For a posable model arm we need the forearm, built as two equal plates with spacers between them. The datum is the elbow's centre, with the arm in its display pose; sizes are ahead and up.

- Three flat wooden pegs, 2.5 x 2 mm with the 2.5 mm side level, cross both plates. They are at the elbow (0, 0), at the tool's upper fixing (7.5, 5.3) and at the wrist (18.5, -27.9).
- The elbow's peg must turn with the forearm. The other two hold the tool rigidly.
- A 2.5 mm dowel at (-5.0, 8.7) takes a link that swings between the plates. The plates must grip it.
- Weight puts about 1 N mm on the elbow, and its friction resists a hand with about 5.
- Each plate has a layer of 2.1 mm, which it shares with a lug at the link's far end. The lug stays behind the elbow, at least 14.4 mm from its centre.
- Push fits only. Two per rover, 40,000 a year.

Four points have to stay fixed to each other, so a single plate joins them all, and there is no joint that could work loose. It is laser-cut from 2 mm plywood, which fits the 2.1 mm layers.

The outline follows the points. A short horn runs back from the elbow to the link's dowel, and a slim leg runs down to the wrist. The horn reaches 13.6 mm from the elbow's centre, so it clears the lug. A solid web joins the elbow, the horn and the tool's upper fixing. The leg starts from a knee just ahead of the elbow, and the inner corner is blended with a 6 mm radius.

Peg holes are rectangles of 2.41 x 1.91 mm, tight both ways, so the elbow's peg turns with the plate. The tool's two pegs are 35 mm apart and keep it from rocking. The dowel's hole is 2.41 mm. With end radii of 3.2 mm at the tool's pegs, more than 1.6 mm of wood remains round each corner.

The part in CadQuery (millimetres):

```python
"""Forearm, in its display pose: x ahead, y up. The origin is the rover's, not the elbow; the elbow's centre is at (96.5, 58.7)."""

import math
import cadquery as cq


def step(start, length, angle):
    """The point that lies length away from start, at that angle."""
    return start[0] + length * math.cos(math.radians(angle)), start[1] + length * math.sin(math.radians(angle))


PLY = 2.0  # measured for each batch of sheet; every slot follows it
GRIP = 0.09  # mortises, notches and eyes are this much tight; the laser strays by as much, so each batch is set by a sample
DOWEL_D = 2.5
SHEET = cq.Plane.named("XY", (0, 0, -PLY / 2))  # every plate lies evenly about its own middle plane
SHOULDER = (73.3, 43)
UPPER_L, UPPER_ANGLE = 28, 34
FORE_L, FORE_ANGLE = 33.5, -56.5
HORN_L, HORN_ANGLE = 10, 120
BELL_L, BELL_ANGLE = 9.2, 35
ELBOW = step(SHOULDER, UPPER_L, UPPER_ANGLE)
WRIST = step(ELBOW, FORE_L, FORE_ANGLE)
HORN_EYE = step(ELBOW, HORN_L, HORN_ANGLE)
STRUT_TOP = step(ELBOW, BELL_L, BELL_ANGLE)
PEGS = (ELBOW, STRUT_TOP, WRIST)
PEG_W = 2.5
KNEE = (101.3, 57.5)
SADDLE = (97.6, 68, 12)
CROOK = [(94.3, 54.8), (99.4, 52.6, 6), (102.5, 47.5)]  # blends the elbow's boss into the forearm
ELBOW_R = 4.5
BOSS_R = 3.6
EYE_R = 3.2


def outline(points):
    """A polygon; a third number rounds that corner."""
    plate = cq.Workplane(SHEET).polyline([p[:2] for p in points]).close().extrude(PLY)
    for x, y, radius in (p for p in points if len(p) == 3):
        plate = plate.edges("|Z").edges(cq.selectors.NearestToPointSelector((x, y, 0))).fillet(radius)
    return plate


def eyes(*centres):
    """Holes that grip a dowel."""
    return cq.Workplane(SHEET).pushPoints(centres).circle((DOWEL_D - GRIP) / 2).extrude(PLY)


def bar(a, radius_a, b, radius_b):
    """A link with a round end about each of two points."""
    angle = math.degrees(math.atan2(b[1] - a[1], b[0] - a[0]))
    flare = math.degrees(math.acos((radius_a - radius_b) / math.dist(a, b)))
    corners = [step(a, radius_a, angle + flare), step(a, radius_a, angle - flare), step(b, radius_b, angle - flare), step(b, radius_b, angle + flare)]
    return (
        cq.Workplane(SHEET)
        .moveTo(*corners[0])
        .threePointArc(step(a, -radius_a, angle), corners[1])
        .lineTo(*corners[2])
        .threePointArc(step(b, radius_b, angle), corners[3])
        .close()
        .extrude(PLY)
    )


def mortises(length, *centres):
    """Slots that are tight on the thickness of the sheet and, since that varies, on the width of their tenons."""
    return cq.Workplane(SHEET).pushPoints(centres).rect(length - GRIP, PLY - GRIP).extrude(PLY)


result = (
    bar(ELBOW, ELBOW_R, HORN_EYE, BOSS_R)
    .union(outline([ELBOW, KNEE, STRUT_TOP, step(STRUT_TOP, EYE_R, 80), SADDLE, step(HORN_EYE, BOSS_R, 60), HORN_EYE]))
    .union(bar(KNEE, BOSS_R, WRIST, EYE_R))
    .union(bar(KNEE, BOSS_R, STRUT_TOP, EYE_R))
    .union(outline([ELBOW, *CROOK, KNEE]))
    .cut(eyes(HORN_EYE))
    .cut(mortises(PEG_W, *PEGS))
)
```
